- Back of a mains-powered benchtop reader. It holds the sockets, lets air through, keeps fingers out, and must be safely earthed.
- Datum: cabinet middle (x), bench (z), mm.
- It lies in a recess of a cast housing, 446 wide, top z 398, 4 deep. The housing's M3 threads at x ±67, ±201, z 388 scatter by 0.3%.
- Chassis posts: M3 threads at x ±210, z 38, 100.
- IEC C14 inlet with switch and fuse: body 27.1×47.1 at x -5, z 75; M3 screws 20 either side.
- USB-B socket at x 168, z 33.
- Fan, 60 square, at x -120, z 86, holes 50 apart. Its air needs another way through, round x 118. The supply is rated 150 W.
- M4 earth stud at x -50, z 95.
- Wiped with 70% ethanol. 400 a year.

A metal panel can be earthed, so a loose mains wire that touches it blows the fuse and doesn't leave it live. It is 2 mm aluminium, laser cut, which makes all sockets and grilles in one pass without a tool. The powder coat is masked at the earth points, because paint there would insulate them.

At 444 mm wide, with its top at z 397, it has 1 mm to spare in the housing's recess. Scatter of 0.3% over the 402 mm between the outer threads is 1.2 mm. The upper holes are therefore 5.5 mm for M3 screws. Their heads, 5.7 mm across, would bear on only 0.1 mm of rim, or on one side alone when off centre, so washers 9 mm wide go under them. The posts are machined, and 3.4 mm holes do for them.

Both grilles have slots 3.5 mm wide, too narrow for a finger. Seven slots of 52 mm before the fan open about 1,250 mm². The other grille has nineteen of 44 mm, about 2,880 mm², so it adds little resistance. The inlet's cut-out is 27.5 x 47.5 mm, 0.2 mm clear all round.

The part in CadQuery (millimetres):

```python
"""Rear panel."""

import cadquery as cq

CLEAR = {2: 2.4, 3: 3.4, 4: 4.5, 5: 5.5}
WIDTH = 450
HEIGHT = 400
RIM_WALL = 2
FOOT_H = 10
BOSSES = [(x, 388) for x in (-201, -67, 67, 201)]
CAST_PLAY = 1
CAST_HOLE = 5.5
PLATE_T = 6
SHEET_T = 2
BASE_Z = FOOT_H + PLATE_T
POST_X = 210
WALL_Z = (38, 100)
WALL_HOLES = [(x, z) for x in (-POST_X, POST_X) for z in WALL_Z]
CONTROL_AT = (118, 454)
INLET_AT = (-5, 75)
FAN_AT = (-120, 86)
EARTH_AT = (-50, 95)
CONTROL_LIFT = 10
USB_X = 50
PCB_T = 1.6


def grid(dx, dy, about=(0, 0)):
    return [(about[0] + i * dx / 2, about[1] + j * dy / 2) for i in (-1, 1) for j in (-1, 1)]


def row(pitch, count, about):
    """Points in a level row, centred on about."""
    return [(about[0] + (i - (count - 1) / 2) * pitch, about[1]) for i in range(count)]


def window(width, height, radius):
    """A rectangle with rounded corners."""
    return cq.Sketch().rect(width, height).vertices().fillet(radius)


INLET_HOLES = [(INLET_AT[0] + x, INLET_AT[1]) for x in (-20, 20)]
FAN_HOLES = grid(50, 50, about=FAN_AT)
USB_AT = (CONTROL_AT[0] + USB_X, BASE_Z + CONTROL_LIFT + PCB_T + 5.5)

inset = RIM_WALL + CAST_PLAY
rear = (
    cq.Workplane("XZ")
    .moveTo(0, (FOOT_H + HEIGHT - inset) / 2)
    .rect(WIDTH - 2 * inset, HEIGHT - inset - FOOT_H)
    .extrude(-SHEET_T)
)

# IEC C14 inlet with switch and fuse
rear = rear.pushPoints([INLET_AT]).placeSketch(window(27.5, 47.5, 2)).cutBlind(-SHEET_T)
# USB-B
rear = rear.pushPoints([USB_AT]).placeSketch(window(15, 14, 1)).cutBlind(-SHEET_T)
rear = rear.pushPoints(row(6, 7, FAN_AT)).slot2D(52, 3.5, 90).cutBlind(-SHEET_T)
rear = rear.pushPoints(row(7, 19, (CONTROL_AT[0], FAN_AT[1]))).slot2D(44, 3.5, 90).cutBlind(-SHEET_T)

rear = rear.pushPoints(BOSSES).circle(CAST_HOLE / 2).cutBlind(-SHEET_T)
rear = rear.pushPoints(WALL_HOLES + INLET_HOLES + FAN_HOLES).circle(CLEAR[3] / 2).cutBlind(-SHEET_T)
rear = rear.pushPoints([EARTH_AT]).circle(4 / 2).cutBlind(-SHEET_T)

result = rear
```
